A walking robot carries its camera and aerial on an upright tube, 12 mm outside and 10 mm inside, whose open top stands at about the height of a person's hands when they bend over the machine. Design the one piece that closes this end and leaves nothing sharp there. It carries no load, must not shake loose as the robot walks outdoors, and should add little weight so high up.

For a single piece without load, turning from 6061 bar is the shortest way. A plug 9.8 mm across and 10 mm long goes into the tube, with 0.1 mm all round for glue, which can't shake loose as a screw might. A 0.8 mm chamfer starts it into the bore.

The head is 16 mm across and 12 mm high. It overlaps the tube's edge by 2 mm all round, so the sawn rim is covered. The head's own two edges have a 1 mm radius, since deburring alone takes off the burr but leaves a square corner for a hand to strike. Under the head, 1 mm of flat is left outside the tube, so the rounding doesn't bare the rim.

Weight at the mast's top makes it sway, so the cap is drilled from the plug's end, 7 mm wide and 18 mm deep. That leaves 1.4 mm of wall in the plug and about 2 mm of metal above the drill's point, so the top stays closed.

CAD program (CadQuery, mm):

```python
"""Mast cap."""

import cadquery as cq

POINT = 0.3
MAST_D = 12
MAST_WALL = 1
CAP_D = 16
CAP = 12
CAP_PLUG = 10
CAP_ROUNDING = 1  # on both edges of the head, where hands can strike it
CAP_PLUG_D, CAP_CHAMFER, CAP_HOLLOW_D, CAP_HOLLOW = MAST_D - 2 * MAST_WALL - 0.2, 0.8, 7, 18


def blind_hole(d, depth, z0):
    """A blind hole up from z0, with the drill's point above it."""
    return (
        cq.Workplane("XZ")
        .moveTo(0, z0)
        .lineTo(d / 2, z0)
        .lineTo(d / 2, z0 + depth)
        .lineTo(0, z0 + depth + POINT * d)
        .close()
        .revolve(360, (0, 0, 0), (0, 1, 0))
    )


head = cq.Workplane("XY").circle(CAP_D / 2).extrude(CAP).edges("%CIRCLE").fillet(CAP_ROUNDING)
plug = (
    cq.Workplane("XY")
    .circle(CAP_PLUG_D / 2)
    .extrude(-CAP_PLUG)
    .faces("<Z")
    .edges()
    .chamfer(CAP_CHAMFER)
)
cap = head.union(plug).cut(blind_hole(CAP_HOLLOW_D, CAP_HOLLOW, -CAP_PLUG))

result = cap
```
